The encoder housing of a flameproof motor has a hatch in its end, through which a fitter joins the last plug. We need the piece that shuts it. Take the housing's end face as zero: it is 70 mm across, and the hatch is a 48 mm bore, 15 mm deep. Four M4 threads, 9.6 mm deep, stand on radius 29 at 45, 135, 225 and 315°. Plug and leads inside stay at least 15 mm below the face.

An explosion inside reaches 10 bar, and the joint must give the flame a path of at least 12.5 mm without a gasket. Outside there is solvent vapour and cleaning by hand, so nothing should catch a cloth. We build 500 a year.

Ten bar on a 48 mm hatch pushes with 1.8 kN, or 450 N on each M4 screw, so strength is not the problem; the flame path is. A spigot 13 mm long enters the hatch with 0.06 mm of play, and the flat joint face beside it lengthens the path past 12.5 mm. It ends short of the leads.

The piece is round, so at this volume it is turned from a slice of iron bar and needs no pattern. Spigot and joint face are cut in one chucking, which keeps them square.

A hollow 38 across and 16 deep takes out about 0.13 kg and still leaves a 7 mm floor. The outer plate is 10 mm thick. Its counterbores are 5.5 mm deep, enough to sink a screw head and its spring washer, and their rims are chamfered for the hand that wipes them.

The model, in build123d:

```python
"""Rear cover. Closes the encoder housing once its leads are plugged in; the joint face is at z = 0."""

import math
from build123d import *

LEAD_IN = 0.5
DEBURR = 0.4  # chamfer on the machined edges that a hand meets
SPIGOT = 13  # with the flat face beside it, a fixed flame path of over 12.5, IEC 60079-1 group IIB
SPIGOT_PLAY = 0.06  # on the diameter
CLEARANCE_D = {3: 3.4, 4: 4.5, 5: 5.5}
COUNTERBORE_D = {4: 8, 5: 9.5}
HOUSING_D = 70
HATCH = (48, 15)  # in the housing's end, to reach the plugs: bore and length
COVER_THICK = 10
COVER_HOLLOW = (38, 16)  # diameter and depth
COVER_SCREW_R = 29
COVER_SCREW_ANGLES = (45, 135, 225, 315)
COVER_SCREW_SEAT = 4.5


def polar(radius, angle):
    return radius * math.cos(math.radians(angle)), radius * math.sin(math.radians(angle))


def ring_of(radius, angles):
    return [polar(radius, a) for a in angles]


def broken(corners):
    """The points of a contour; a corner with a third number is chamfered by so much."""
    points = []
    for k, (r, s, *chamfered) in enumerate(corners):
        if not chamfered:
            points.append((r, s))
            continue
        for r1, s1, *_ in (corners[k - 1], corners[(k + 1) % len(corners)]):
            share = chamfered[0] / math.hypot(r1 - r, s1 - s)
            points.append((r + (r1 - r) * share, s + (s1 - s) * share))
    return points


def half_section(corners, plane=Plane.XY):
    """The face that a round piece is revolved from: (radius, place along the axis)."""
    return Face(Wire.make_polygon([plane.from_local_coords(p) for p in broken(corners)]))


COVER_OUTSIDE = [
    (HATCH[0] / 2 - SPIGOT_PLAY / 2, -SPIGOT, LEAD_IN), (HATCH[0] / 2 - SPIGOT_PLAY / 2, 0), (HOUSING_D / 2, 0, LEAD_IN), (HOUSING_D / 2, COVER_THICK, 2 * LEAD_IN),
]
COVER_FLOOR = COVER_HOLLOW[1] - SPIGOT
COVER_BORE = [(COVER_HOLLOW[0] / 2, -SPIGOT, LEAD_IN), (COVER_HOLLOW[0] / 2, COVER_FLOOR)]

with BuildPart() as cover:
    revolve(half_section([(0, COVER_FLOOR), *COVER_BORE[::-1], *COVER_OUTSIDE, (0, COVER_THICK)], Plane.XZ), Axis.Z)
    with Locations((0, 0, COVER_THICK)), Locations(*ring_of(COVER_SCREW_R, COVER_SCREW_ANGLES)):
        CounterBoreHole(CLEARANCE_D[4] / 2, COUNTERBORE_D[4] / 2, COVER_THICK - COVER_SCREW_SEAT, COVER_THICK)
    chamfer([wire.edge() for wire in cover.faces().sort_by(Axis.Z)[-1].inner_wires()], DEBURR)

result = cover.part
```
